Inside a robot joint, one part holds the motor's stator, the rear shaft bearing and the brake. It is also clamped between the gear's bearing plate and a ledge in the housing, so the full 105 N m passes through it.

Heights from the joint's output face:
- plate: face at 39.5, spigot Ø69.995 up to 41; on Ø76 twelve M3 threads from 0°, four M2.5 at 45° to the axes, a Ø3 dowel at 165°
- housing: bore Ø84 up to the ledge at 52, then Ø70
- stator: iron Ø64.09 from 45.5 to 60.5, windings Ø58.4 up to 64; three leads at 90°, 27 out
- bearing: 27 outside, 65 to 69, wants light axial preload
- brake: Ø50, standing at 70.5, three M2.5 on Ø43 from 0°
- cover: Ø69 with a Ø52 bore, standing at 69, three M2.5 on Ø63 from 0°, a Ø2 pin at 180° on the same circle

The motor may warm by 70 K. Yearly number: 3,000.

Stator and bearing must share one axis and the motor's heat must get out, so I make one turned piece of 6061-T6 rather than a stack of rings.

A flange 12.5 mm thick and Ø83.6 is clamped between plate and ledge. At a friction of 0.15, 105 N m on Ø76 needs about 1.5 kN from each of twelve M3. Four counterbored M2.5 hold the carrier on the plate before the housing goes on; their heads lie below the flange's face.

The stator seat is Ø64 in a body of Ø69, a 2.5 mm wall. The carrier is heated to 150 °C and shrinks onto the iron with 0.09 mm. Aluminium grows faster than iron, and 70 K takes away about 0.05, so 0.04 remains.

The bearing's seat, Ø27.01, lets the ring slide, with 0.6 mm behind it for a wave washer. A Ø51.98 step centres the cover, and a Ø7 hole passes the leads.

The model, in CadQuery:

```python
"""Large motor carrier."""

import math
import cadquery as cq

LEAD = 0.4  # lead-in chamfer
SLIDE = 0.02
FLOAT = 0.01
PITCH = {2.5: 0.45}
CLEAR = {2.5: 2.9, 3: 3.4}
HEAD_ROOM, SHORT_THREAD = {2.5: 5}, 4.7
DOWEL_SLIP = 3.03
PIN_D = 2
PIN_DEEP = 4.5
BEARING_W, WAVE_GAP = 4, 0.6
PLATE_RIM = 4.5
PLATE_WEB = 6
CARRIER_FLANGE, CARRIER_UNDER_HEAD, CARRIER_BACK, WINDING, LEAD_HOLE = 12.5, 9.5, 5.5, 3.5, 7
BRAKE_SCREWS = (0, 120, 240)
MOTOR_LEAD = 90  # the brake's leads lie opposite
HOOD_PILOT = 1.5
HOOD_PIN = 180

# Heights run along the axis from the output face toward the cap
d = 90  # housing
screws, circle = 12, 76
ledge_turn, carrier_turn, stack_dowel_angle = 0, 45, 165
gear_top = 35
rear = ("6704", 20, 27)  # bearing: name, bore, outside
stator_d, stator_long = 64, 22
carrier_d, carrier_pilot = 69, 70
brake_d, brake_circle, board_circle = 50, 43, 62

bore = d - 6
ledge_angles = [ledge_turn + k * 360 / screws for k in range(screws)]
carrier_angles = [carrier_turn + a for a in range(0, 360, 90)]
lead_r, coil_room = brake_d / 2 + 2, board_circle - 3
hood_bore, hood_circle = brake_d + 2, carrier_d - 6
plate_top = gear_top + PLATE_RIM
ledge = plate_top + CARRIER_FLANGE
stator_z = gear_top + PLATE_WEB + 1
stack_top = stator_z + stator_long - WINDING
rear_z = stator_z + stator_long + 1
back = rear_z + CARRIER_BACK
hood_z = back - HOOD_PILOT


def polar(r, angle):
    return r * math.cos(math.radians(angle)), r * math.sin(math.radians(angle))


def chamfered(profile):
    """Corners (diameter, z) or (diameter, z, chamfer) as plain (radius, z) points."""
    corners, points = [cq.Vector(p[0] / 2, p[1]) for p in profile], []
    for k, (p, c) in enumerate(zip(profile, corners)):
        beside = corners[k - 1], corners[(k + 1) % len(corners)]
        points += [c + (n - c).normalized() * p[2] for n in beside] if len(p) > 2 else [c]
    return [(p.x, p.y) for p in points]


def holes(circle, angles, z, d, depth):
    """Plain holes on a circle of that diameter, from height z; a negative depth goes down."""
    return (
        cq.Workplane("XY", origin=(0, 0, z))
        .pushPoints([polar(circle / 2, a) for a in angles])
        .circle(d / 2)
        .extrude(depth)
    )


rim, floor, seat = bore - 0.4, gear_top + PLATE_WEB + 0.3, rear[2] + FLOAT
pocket, pilot = rear_z + BEARING_W + WAVE_GAP, hood_bore - SLIDE
carrier_profile = [
    (carrier_pilot, plate_top, LEAD),
    (rim, plate_top, LEAD),
    (rim, ledge, 1),
    (carrier_d, ledge),
    (carrier_d, hood_z, LEAD),
    (pilot, hood_z),
    (pilot, back, 0.3),
    (seat - 3, back),
    (seat - 3, pocket),
    (seat, pocket),
    (seat, rear_z, 0.3),
    (coil_room, rear_z),
    (coil_room, stack_top),
    (stator_d, stack_top),
    (stator_d, floor, LEAD),
    (carrier_pilot, floor),
]
tap_drill_depth = SHORT_THREAD + 1.6 * PITCH[2.5]

result = (
    cq.Workplane("XZ")
    .polyline(chamfered(carrier_profile))
    .close()
    .revolve(360, (0, 0, 0), (0, 1, 0))
    .cut(holes(circle, ledge_angles, plate_top, CLEAR[3], CARRIER_FLANGE))
    .cut(holes(circle, carrier_angles, plate_top, CLEAR[2.5], CARRIER_FLANGE))
    .cut(holes(circle, carrier_angles, plate_top + CARRIER_UNDER_HEAD, HEAD_ROOM[2.5], CARRIER_FLANGE))
    .cut(holes(circle, [stack_dowel_angle], plate_top, DOWEL_SLIP, CARRIER_FLANGE))
    .cut(holes(brake_circle, BRAKE_SCREWS, back, 2.5, -CARRIER_BACK))
    .cut(holes(hood_circle, BRAKE_SCREWS, hood_z, 2.5, -SHORT_THREAD))
    .cut(holes(hood_circle, BRAKE_SCREWS, hood_z, 2.5 - PITCH[2.5], -tap_drill_depth))
    .cut(holes(hood_circle, [HOOD_PIN], hood_z, PIN_D, -PIN_DEEP))
    .cut(holes(hood_circle, [HOOD_PIN], hood_z, PIN_D - 0.2, -PIN_DEEP - 0.6))
    .cut(holes(2 * lead_r, [MOTOR_LEAD], back, LEAD_HOLE, -CARRIER_BACK - 1))
)
```
